A worm stands upright in a hand's gear case and sticks out of its top. A hood has to guard it and carry its upper bearing. Datum: worm axis at the case's top face; x toward the palm, mm.

- Worm thread: 14 mm outside, from 0.5 to 8.5 above the face. A 4 mm journal above it ends at 12.
- Bearing: wrapped bush, 5.5 mm outside, 3 long, flush with the journal's end.
- The case has a 17 mm bore, 2.5 deep, round the axis, and M2 threads at y ±10.6 for cap screws with 3.8 mm heads.
- A toothed sector, 8 mm wide, meets the worm from behind and reaches to x = -4.5.
- A cover plate begins at x = 9.4.
- A grip pushes the journal toward the palm with up to 360 N.
- It serves left and right hands; 400 a year.

The upper bush must line up with the case's bore, so spigot, bore and bush seat are cut in one set-up on the mill, and the top in a second. The material is aluminium 6061-T6, anodised.

The hood is a 17 mm cup with a 15 mm bore, which clears the worm by 0.5 mm all round. Its 3 mm roof is the bush seat. A plain cut at x = -4.5 opens a window 12 mm wide for the 8 mm sector.

The 360 N tries to tip the hood over its palm edge. A 2.5 mm flange therefore reaches 9 mm ahead of the screws and stops 0.4 mm short of the cover plate. With the push about 11.6 mm above the spigot's middle, the two M2 screws share 360 × 11.6 / 9 = 460 N, or 230 N each. The flange's 25.5 mm diameter just holds the screw heads.

The hood is symmetrical about the worm, so it fits either hand.

CAD program (build123d, mm):

```python
"""Worm hood. It guards the worm and carries its upper bush. z = 0 is the gear case's deck."""

from functools import cache
from build123d import *

CLEARANCE = {2: 2.2, 2.5: 2.7, 3: 3.2}  # ISO 273 fine
SMALL_BUSH = (4, 5.5, 3)
LEAD_IN = 0.3
RUNNING_PLAY = 0.03
DECK_Z = 90
SPIGOT_Z = 87.5
HOOD_D, HOOD_BORE, HOOD_SCREW_Y, HOOD_FLAT, HOOD_TOP_D, HOOD_ROOF = 17, 15, 10.6, -4.5, 13, 102
HOOD_FLANGE_D, HOOD_FLANGE_T, HOOD_TOE = 25.5, 2.5, 9  # the flange ends in a flat at HOOD_TOE, short of the palm cover
UP = (Align.CENTER, Align.CENTER, Align.MIN)
DOWN = (Align.CENTER, Align.CENTER, Align.MAX)
WORM_BUSH_Z = HOOD_ROOF - SMALL_BUSH[2]


@cache
def seat(d, depth):
    """The room of a reamed or bored hole with its lead-in, from z = 0 down."""
    with BuildPart(mode=Mode.PRIVATE) as hole:
        Cylinder(d / 2, depth, align=DOWN)
        Cone(d / 2, d / 2 + LEAD_IN, LEAD_IN, align=DOWN)
    return hole.part


def hood_flange():
    """It stands on the deck well ahead of its screws, because each grip pushes the worm toward the palm."""
    with BuildSketch(mode=Mode.PRIVATE) as sketch:
        Circle(HOOD_FLANGE_D / 2)
        split(bisect_by=Plane.YZ.offset(HOOD_TOE), keep=Keep.BOTTOM)
    return sketch.sketch_local


r, height = HOOD_D / 2, HOOD_ROOF - DECK_Z
with BuildPart() as hood:
    Cylinder(r, height, align=UP)
    chamfer(hood.edges().group_by(Axis.Z)[-1], r - HOOD_TOP_D / 2)
    Cylinder(r - RUNNING_PLAY / 2, DECK_Z - SPIGOT_Z - LEAD_IN, align=DOWN)
    extrude(hood_flange(), HOOD_FLANGE_T, dir=(0, 0, 1))
    with Locations((0, 0, WORM_BUSH_Z - DECK_Z)):
        Cylinder(HOOD_BORE / 2, WORM_BUSH_Z - SPIGOT_Z, align=DOWN, mode=Mode.SUBTRACT)
    with Locations((0, 0, height)):
        add(seat(*SMALL_BUSH[1:]), mode=Mode.SUBTRACT)
    with Locations((0, HOOD_SCREW_Y), (0, -HOOD_SCREW_Y)):
        Hole(CLEARANCE[2] / 2)
    split(bisect_by=Plane.YZ.offset(HOOD_FLAT))  # the window for the sector, 12 wide

result = hood.part
```
